Design the middle shell of a drone: it keeps rain off the frame and carries no flight load. Heights count from the arm plane, x right, y aft, mm.

- Six arm sockets, 48 round, pass through it level, one every 60° from x. A foam cord in a 54 ring seals round each.
- The belly's rim, an oval of 400 by 620, stands inside the lower edge at −30, with a 4 foam cord between.
- The deck's foam ring lies on top at +35: 368 by 588 outside, 346 by 566 inside. Batteries and hands go through it.
- It is held to a plate whose top is at 28.5, by four points at (±167, ±100).
- The frame's corners reach (±184, ±32) and (±175, ±103).
- At the tail, at −8, sit a 12 mm stop switch (x = −14) and an 8 mm lamp (x = 14).

It should come off for repairs. 40 a year.

With no load to carry, this is a skin, and at 40 a year a large skin is best vacuum-formed. I take ABS, 1.2 mm thick, which paints well and can be drilled in a jig.

Forming wants walls that leave the mould. The oval is therefore widest at its lower edge, 406 by 626, and closes in all the way up to 374 by 594. The top edge is rounded at 3.5 and turns in to a flat rim. Trimming opens that rim to 345 by 562, so that the deck's foam ring lies wholly on it, and the four holding points reach it from below.

The arm ports are 51, which leaves 1.5 round each socket: the shell never touches an arm, and small errors in forming don't matter. The cord outside closes the gap. Switch and lamp get holes of 12.2 and 8.2, drilled square to the curved tail so that their washers seat evenly.

The part in build123d (millimetres):

```python
"""Hull."""

import math
from functools import cache
from build123d import *

ARMS = range(6)  # 0 right, then anticlockwise from above
SKIN = 1.2
HULL = [(-36, 203, 313), (-18, 202, 312), (0, 200.5, 310.5), (14, 197.5, 307.5), (26, 192.5, 302.5), (35, 187, 297)]
HULL_TOP, HULL_EDGE, HULL_MOUTH, HULL_PORT = HULL[-1][0], 3.5, (172.5, 281), 51
SWITCH_X, LAMP_X, TAIL_PANEL_Z = -14, 14, -8  # stop switch and lamp look aft, between the rear rotors


def polar(r, degrees):
    return r * math.cos(math.radians(degrees)), r * math.sin(math.radians(degrees))


def shell_rows(rows, wall=0.0, past=0.0):
    """Even rows on a fair curve through the given ones, from the lower edge up; with wall, those of the inside, which run past the lower edge."""
    curve = Edge.make_spline([(a, b, z) for z, a, b in rows])
    way, fair = math.copysign(1, rows[-1][0] - rows[0][0]), []
    for k in range(15):
        p, t = curve @ (k / 14), curve % (k / 14)
        side, end = math.hypot(t.X, t.Z), math.hypot(t.Y, t.Z)
        sink = -wall * t.X / side
        fair.append((p.Z - way * sink, p.X - wall * abs(t.Z) / side, p.Y - (wall + sink * t.Y / end) * end / abs(t.Z)))
    if past:
        step = [u - v for u, v in zip(fair[0], fair[1])]
        fair.insert(0, tuple(u + s * past / abs(step[0]) for u, s in zip(fair[0], step)))
    return fair


def oval_body(rows):
    return Solid.make_loft([Wire([Edge.make_ellipse(a, b, Plane.XY.offset(z))]) for z, a, b in rows])


def slab(z0, z1):
    return Solid.make_box(900, 900, abs(z1 - z0), Plane((-450, -450, min(z0, z1))))


@cache
def hull_outside():
    body = oval_body(shell_rows(HULL))
    return body.fillet(HULL_EDGE, [body.edges().sort_by(Axis.Z)[-1]])


@cache
def hull_inside(past=4):
    body = (oval_body(shell_rows(HULL, SKIN, past)) - slab(HULL_TOP - SKIN, 99)).solid()
    return body.fillet(HULL_EDGE - SKIN, body.edges().group_by(Axis.Z)[-1])


@cache
def tail_seats():
    """The planes that touch the hull's tail at the stop switch and at the lamp."""
    hits = [max(hull_outside().find_intersection_points(Axis((x, 0, TAIL_PANEL_Z), (0, 1, 0))), key=lambda hit: hit[0].Y) for x in (SWITCH_X, LAMP_X)]
    return [Plane(point, x_dir=normal.cross(Vector(0, 0, 1)), z_dir=normal) for point, normal in hits]


TAIL_HOLES = (12.2, 8.2)

with BuildPart() as hull:
    add(hull_outside())
    add(hull_inside(), mode=Mode.SUBTRACT)
    with BuildSketch(Plane.XY.offset(HULL_TOP + 1)):
        Ellipse(*HULL_MOUTH)
    extrude(amount=-4, mode=Mode.SUBTRACT)
    with BuildSketch(*[Plane(origin=(*polar(150, 60 * k), 0), z_dir=(*polar(1, 60 * k), 0)) for k in ARMS]):
        Circle(HULL_PORT / 2)
    extrude(amount=170, mode=Mode.SUBTRACT)
    for seat, d in zip(tail_seats(), TAIL_HOLES):
        with Locations(seat):
            Cylinder(d / 2, 8, mode=Mode.SUBTRACT)

result = hull.part
```
